- The operator reads a pressure gauge through this part, from the front of an air regulator. It keeps fingers and dirt off the open pointer.
- Datum: the body's front face, on the gauge's axis; depths count forward.
- Gauge: base plate 36 wide × 28 high, front at 5 mm. Frame 28.6 × 26.6 mm, its upright corners rounded at 0.5 mm, up to 8.5 mm. The pointer sweeps a radius of 11.5 mm, its blade reaching 9.7 mm and its hub 10 mm.
- Front cover, fitted afterwards: a flat frame from 6.5 to 8.5 mm, with an opening 31.9 × 29.9 mm at its rear. Above and below, the cover curves at R46 about a vertical axis and reaches 13.5 mm; the part should not stand beyond that curve.
- No air pressure acts on it, but workshop knocks do. 0 to 50 °C.
- Yearly need: 20,000.

Polycarbonate is clear and takes knocks, and moulding in a polished tool gives a readable pane without further work.

The part is a shallow box, 31.6 × 29.6 mm outside, so it enters the cover's opening with little play. Its front continues the cover's R46 curve. The wall is 1.3 mm all round, with 0.65 mm radii in the inside corners. That leaves 29 × 27 mm inside, enough to slip over the gauge's frame. At the pointer's tip the pane's inner face is 10.7 mm forward, 1 mm clear of the blade.

No screws are needed. Ears at left and right bring the width to 36 mm. They are 1.5 mm thick and fill the space between the gauge's plate at 5 mm and the cover's frame at 6.5 mm. Each reaches about 2 mm behind the frame, so the window cannot come out forward. The mould's gate is on an ear, where the cover hides its mark.

The model, in CadQuery:

```python
"""Gauge window."""

import cadquery as cq

DRAFT = 1
PLAY = 0.2  # a side, between mouldings
PITCH = 62
COVER_R = 46
COVER_DEPTH = 13.5
COVER_WALL = 2
GAUGE_OPENING = (32, 30)
DIAL_DEPTH = 8.5
GAUGE_PLATE = (36, 28, 5)
PANE_T = 1.3


def pad(w, h, start, end, taper=0):
    """A rectangular boss or pocket along z, w by h at its start and narrowing toward its end."""
    return cq.Workplane("XY", origin=(0, 0, start)).rect(w, h).extrude(end - start, taper=taper)


def cover_form(inset, size, start):
    """A block with the covers' curved front; z points forward from the body's face, y up."""
    w, h = size
    front = (
        cq.Workplane("XZ", origin=(0, 0, COVER_DEPTH - COVER_R))
        .circle(COVER_R - inset)
        .extrude(PITCH, both=True)
    )
    return pad(w - 2 * inset, h - 2 * inset, start, COVER_DEPTH + 1, DRAFT).intersect(front)


size, (w, h, seat) = [side - 2 * PLAY for side in GAUGE_OPENING], GAUGE_PLATE
room = cover_form(PANE_T, size, seat).edges("not <Z").fillet(PANE_T / 2)
window = (
    cover_form(0, size, seat)
    .union(pad(w, h, seat, DIAL_DEPTH - COVER_WALL, DRAFT))  # ears behind the cover
    .cut(room)
)

result = window
```
